Reference filters wait one above another on a post. Design the shelf that holds one filter; 200 a year.

Origin: the post's axis at the shelf's top face, +x toward the filter's centre at x = 79.4. The post's stem is 15.94 across. A key rod of 4 runs through at (10, −22). Carriers 6 thick bear the shelf from below, open within radius 26 of the filter's centre. A sleeve presses on top round the stem, out to radius 11.6, and must make electrical contact.

The filter is 47 across. A fork comes from the direction 50.3° from +x and lifts it from below with three tines, 3 wide, at 0 and ±14.5, reaching up to 10 past the centre; an arc of outer radius 16 joins them. Three locators with studs of 2.9 stand round the filter: one 27.75 behind its centre, two 5.7 in front and 27.0 to each side. A cover limits the width to ±34.5, and to radius 34.5 behind the post.

The filter's charge has to reach the sleeve, so I make the shelf as a circuit board: FR4, 2.4 thick, with copper on it. Three plated holes of 1 on radius 11 give the sleeve gold lands to press on.

The outline is a round of radius 33.5 about the filter, joined to a tongue 46 wide that runs back round the post. Both stay 1 inside the cover.

The filter lies over an opening of 39, which leaves a ledge of 4. The opening's mouth is 36 wide and turned to 50.3°, where the fork comes from, and the board is cut off 16 in front of the filter's centre. Two fingers 3 wide at ±5 bear the middle of the paper and pass between the tines with 2 to spare.

The stem's hole is 16.2. The key rod's is 4.2, and at 24 from the post it keeps the shelf from turning.

The part in FreeCAD (millimetres):

```python
"""Reference shelf. Its underside is at z = 0 here, so the top face, the brief's datum, is at z = 2.4."""

import math
import FreeCAD as App
import Part
from FreeCAD import Vector


def polar(r, angle, z=0):
    return Vector(r * math.cos(math.radians(angle)), r * math.sin(math.radians(angle)), z)


def ring(r, count, z, start=0):
    return [polar(r, start + 360 * k / count, z) for k in range(count)]


def both(half, about=0):
    return (about - half, about + half)


REACH = 170  # fork axis to filter centre
RACK_AT = 127
FILTER_D = 47
CLOSE_CIRCLE, EASY_CIRCLE = FILTER_D + 0.2, FILTER_D + 0.5  # clear circles of the cones and pins that locate a filter
SEATS = 16
SEAT_R = 130
SEAT_STEP = 360 / SEATS
DISC_R, DISC_T = 146, 2.4
POCKET_D, MOUTH_W, FINGER_Y, FINGER_W, FINGER_TIP = 39, 36, 5, 3, 4
CONE_D = 8
CONE_PIN = 3
CONE_R, RIM_CONE_REACH = (EASY_CIRCLE + CONE_D) / 2, (CLOSE_CIRCLE + CONE_D) / 2  # from the seat's centre to its inner cone and its two rim cones
RIM_CONE_R = SEAT_R * math.cos(math.pi / SEATS) + math.sqrt(RIM_CONE_REACH**2 - (SEAT_R * math.sin(math.pi / SEATS)) ** 2)
RACK_POST = Vector(-84, 213, 0)
RACK_ARM = polar(REACH, RACK_AT) - RACK_POST
RACK_TURN = math.degrees(math.atan2(RACK_ARM.y, RACK_ARM.x))
RACK_SEAT = App.Placement(Vector(RACK_ARM.Length, 0, 0), App.Rotation(Vector(0, 0, 1), RACK_AT + 180 - RACK_TURN))
RACK_STEM = 16
RACK_R = 34.5
KEY_ROD = Vector(10, -22, 0)
SHELF_CONES = [Vector(-CONE_R, 0, 0), *[polar(RIM_CONE_R, a) - Vector(SEAT_R, 0, 0) for a in both(SEAT_STEP / 2)]]
EARTH_LANDS, EARTH_LAND_D = ring(11, 3, 0), 1  # plated holes whose gold lands the spacers press on


def finger(y):
    """A finger along x with a round tip, its root beyond the pocket's edge."""
    root, tip, half = FINGER_TIP - 30, FINGER_TIP - FINGER_W / 2, FINGER_W / 2
    a, b = Vector(root, y - half, 0), Vector(tip, y - half, 0)
    c, d = Vector(tip, y + half, 0), Vector(root, y + half, 0)
    wire = Part.Wire([
        Part.LineSegment(a, b).toShape(),
        Part.Arc(b, Vector(FINGER_TIP, y, 0), c).toShape(),
        Part.LineSegment(c, d).toShape(),
        Part.LineSegment(d, a).toShape(),
    ])
    return Part.Face(wire).extrude(Vector(0, 0, DISC_T))


def seat_pocket():
    """The opening under a filter, its mouth toward +x: three slots for the tines between two fingers."""
    pocket = Part.makeCylinder(POCKET_D / 2, DISC_T)
    pocket = pocket.fuse(Part.makeBox(40, MOUTH_W, DISC_T, Vector(0, -MOUTH_W / 2, 0))).removeSplitter()
    pocket = pocket.cut([finger(y) for y in both(FINGER_Y)])
    corners = [
        e for e in pocket.Edges
        if e.BoundBox.ZLength > DISC_T / 2 and e.CenterOfMass.x < -15 and abs(e.CenterOfMass.y) > 1
    ]
    return pocket.makeFillet(1, corners)


pocket = seat_pocket()

length, width = RACK_ARM.Length + 10, 46
arm = Part.makeBox(length, width, DISC_T, Vector(RACK_ARM.Length / 2 - 14 - length / 2, -8 - width / 2, 0))
arm = arm.makeFillet(8, [e for e in arm.Edges if e.BoundBox.ZLength > DISC_T / 2])
shelf = Part.makeCylinder(RACK_R - 1, DISC_T, RACK_SEAT.Base).fuse(arm).removeSplitter()

rim = Part.makeBox(30, 80, DISC_T, Vector(DISC_R - SEAT_R, -40, 0))
shelf = shelf.cut(pocket.transformed(RACK_SEAT.toMatrix()))
shelf = shelf.cut(rim.transformed(RACK_SEAT.toMatrix()))

holes = [Part.makeCylinder(CONE_PIN / 2, DISC_T, RACK_SEAT.multVec(p)) for p in SHELF_CONES]
holes.append(Part.makeCylinder(RACK_STEM / 2 + 0.1, DISC_T))
holes.append(Part.makeCylinder(2.1, DISC_T, KEY_ROD))
holes += [Part.makeCylinder(EARTH_LAND_D / 2, DISC_T, p) for p in EARTH_LANDS]
shelf = shelf.cut(holes).removeSplitter()

result = shelf
Part.show(result)
```
